- Small driving gear in a servo; it runs free on a fixed, hardened 2.0 mm pin.
- Heights from its lower end. A brass bush lies at -0.1, and another gear on the same pin starts at 2.9.
- It must turn with an aluminium wheel, 0.8 thick and 15.36 across, at its lower end. That wheel's hole is cut to suit.
- It drives a 48-tooth wheel four times slower: module 0.3, 20 degrees, shift -0.4, centres 9.0, from 1.2 to 2.5.
- The output wheel, 17.25 across and 10.75 away, passes over it with its underside at 2.9 and its edge bevelled 0.5.
- 0.046 N m at stall, up to 4,880 rpm, both ways. Greased.
- Quantity: 50,000 a year.

Twelve teeth give the 4:1 ratio. Each meets the wheel four times as often as the wheel's own teeth do, and the bore runs on hard steel, so the pinion is hobbed in case-hardening steel and given a thin hard case. A shift of +0.4 brings the root to 3.09 mm, which leaves 0.53 mm round the 2.03 mm bore.

The lower 0.8 mm of the teeth is turned down to 3.9 mm. These stubs press into a toothed hole in the aluminium wheel, and the step above them is its shoulder. No separate key is needed, and there would be no room for one.

The length is 2.8 mm, for 0.1 mm of play at each end. The output wheel overlaps the tooth tips by about 0.1 mm in plan and is only 0.1 mm above. A 0.3 mm chamfer on the upper tooth ends takes them out of its way, and it starts just where the driven wheel's face stops.

The model, in CadQuery:

```python
"""First pinion."""

import math
import cadquery as cq


class Gear:
    def __init__(self, module, teeth, pressure, shift, backlash):
        self.module = module
        self.teeth = teeth
        self.pressure = pressure
        self.shift = shift
        self.backlash = backlash


PINION_THIN = 0.01  # the wheels are cut thinner still, for their hard anodising; the play at pins and bearings takes up the moulded centres' scatter

PINION_1 = Gear(0.3, 12, 20, 0.4, PINION_THIN)
FACE_1 = 0.8
WHEEL_1_Z = 22.7
PINION_3_Z = 25.6
END_PLAY = 0.1
STUB_1 = 3.9
RUN_BORE = 2.03  # reamed in the pinions; their thin case moves it by microns, and each is gauged after hardening
EDGE, BORE_EDGE = 0.15, 0.08  # chamfers of the small turned pieces
PINION_END = 0.3
PINION_1_H = PINION_3_Z - END_PLAY - WHEEL_1_Z


def tip_d(gear):
    return gear.module * (gear.teeth + 2 + 2 * gear.shift)


def root_d(gear):
    return gear.module * (gear.teeth - 2.5 + 2 * gear.shift)


def polar(radius, degrees):
    return radius * math.cos(math.radians(degrees)), radius * math.sin(math.radians(degrees))


def half_tooth(gear, radius):
    """Half the angle that an involute tooth takes up at a radius, in degrees."""
    pressure, pitch_r = math.radians(gear.pressure), gear.module * gear.teeth / 2
    thickness = gear.module * (math.pi / 2 + 2 * gear.shift * math.tan(pressure)) - gear.backlash
    roll = math.acos(min(pitch_r * math.cos(pressure) / radius, 1))
    return math.degrees(thickness / 2 / pitch_r + math.tan(pressure) - pressure - math.tan(roll) + roll)


def toothed(gear):
    """A gear's outline, with a tooth on +x."""
    tip, root, pitch = tip_d(gear) / 2, root_d(gear) / 2, 360 / gear.teeth
    flank = [(r, half_tooth(gear, r)) for r in (root + (tip - root) * k / 4 for k in range(5))]
    outline = cq.Workplane("XY").moveTo(*polar(root, -flank[0][1]))
    for k in range(gear.teeth):
        middle = k * pitch
        rise = [polar(r, middle - a) for r, a in flank]
        fall = [polar(r, middle + a) for r, a in reversed(flank)]
        outline = (
            outline.spline(rise[1:], includeCurrent=True)
            .threePointArc(polar(tip, middle), fall[0])
            .spline(fall[1:], includeCurrent=True)
            .threePointArc(polar(root, middle + pitch / 2), polar(root, middle + pitch - flank[0][1]))
        )
    return outline.close()


def section(*points):
    """A closed outline in the XZ plane."""
    return cq.Workplane("XZ").polyline(points).close()


def tooth_ends(d, z, size):
    """What a chamfer takes off teeth of diameter d at height z; a negative size is for their upper end."""
    return section((d / 2 - abs(size), z), (d / 2 + abs(size), z), (d / 2 + abs(size), z + 2 * size))


def pinion(gear, height, stub, stub_h):
    """Full teeth above, stub teeth below; the step between them is the wheel's shoulder."""
    bore, mouth = RUN_BORE / 2, RUN_BORE / 2 + BORE_EDGE
    cuts = (
        section((stub / 2 - EDGE, 0), (stub, 0), (stub, stub_h), (stub / 2, stub_h), (stub / 2, EDGE)),
        tooth_ends(tip_d(gear), height, -PINION_END),
        section((0, 0), (mouth, 0), (bore, BORE_EDGE), (bore, height - BORE_EDGE), (mouth, height), (0, height)),
    )
    body = toothed(gear).extrude(height)
    for outline in cuts:
        body = body.cut(outline.revolve(360, (0, 0, 0), (0, 1, 0)))
    return body


result = pinion(PINION_1, PINION_1_H, STUB_1, FACE_1)
```
